- Draws settled water out of the sump of an aluminium petrol tank. The fuel's own weight drives it up and out through the tank's side.
- Origin: the middle of the sump's floor. The sump is 56 across inside and 14 deep, and opens into the tank above.
- The outlet boss is welded into the tank's side. Its bore is 6.1, level, 38.5 above the floor, and starts 47 from the sump's axis. It can be entered by at most 7.
- Permanently in petrol and water; shaken by the engine; can't be reached once the tank is closed.
- 40 a year.

Water lies lowest, so the inlet has to sit just off the sump's floor. I stop the tube 2 mm above it. Round the 4 mm bore that leaves a gap of π × 4 × 2 = 25 mm², twice the bore's own 12.6 mm², so the gap doesn't throttle the flow.

From there the tube rises 36.5 mm on the sump's axis, turns once through 90°, and runs level for 52 mm, the last 5 of them inside the boss.

It is 6 mm 5052 tube with a 1 mm wall, the same family as the tank, so it can be welded to the boss and nothing inside can work loose. The bend has a 20 mm centre-line radius, a little over three diameters, which this wall takes without flattening. Straight ends of about 16 and 32 mm remain for the bender to grip. The cut length is about 80 mm.

The part in OpenSCAD (millimetres):

```openscad
// Drain tube. The middle of the sump's floor lies at (0, 80, 653.5); z is up, and the tube leaves toward +y.

$fn = 192;
eps = 0.01;

TUBE = 25;
LOW_Z = 652;
LOW_TOP = LOW_Z + TUBE / 2;
TANK_W = 290;
TANK_Z = [LOW_TOP + 3, 1170];
// water gathers here, and the fuel's own weight drives it up a tube, through the tank's side, to a valve in the bilge
SUMP_AT = [-245, 80];
SUMP = [60, 16];
SUMP_WALL = 2;
DRAIN_TUBE = [6, 1];  // diameter, wall
DRAIN_TUBE_R = 20;
DRAIN_BOSS = [16, 22, 18];  // boss: spigot, body, length
DRAIN_Z = 692;
DRAIN_TUBE_CORNERS = [
    [0, TANK_W / 2 - DRAIN_BOSS[2] + 5, DRAIN_Z],
    [0, SUMP_AT[1], DRAIN_Z],
    [0, SUMP_AT[1], TANK_Z[0] - SUMP[1] + SUMP_WALL + 2]
];

d = DRAIN_TUBE[0];
wall = DRAIN_TUBE[1];

// A round bar along the tube's path, longer by extra at both ends
module bent_rod(d, extra = 0) {
    outlet = DRAIN_TUBE_CORNERS[0];
    corner = DRAIN_TUBE_CORNERS[1];
    inlet = DRAIN_TUBE_CORNERS[2];
    bend = corner + [0, DRAIN_TUBE_R, -DRAIN_TUBE_R];  // centre of the bend

    // level leg, to the outlet
    translate([0, bend[1] - eps, corner[2]])
        rotate([-90, 0, 0])
            cylinder(d = d, h = outlet[1] - bend[1] + eps + extra);

    translate(bend)
        rotate([90, 0, 90])
            rotate([0, 0, 90])
                rotate_extrude(angle = 90)
                    translate([DRAIN_TUBE_R, 0])
                        circle(d = d);

    // upright leg, from the sump
    translate(inlet - [0, 0, extra])
        cylinder(d = d, h = bend[2] - inlet[2] + eps + extra);
}

difference() {
    bent_rod(d);
    bent_rod(d - 2 * wall, extra = 1);
}
```
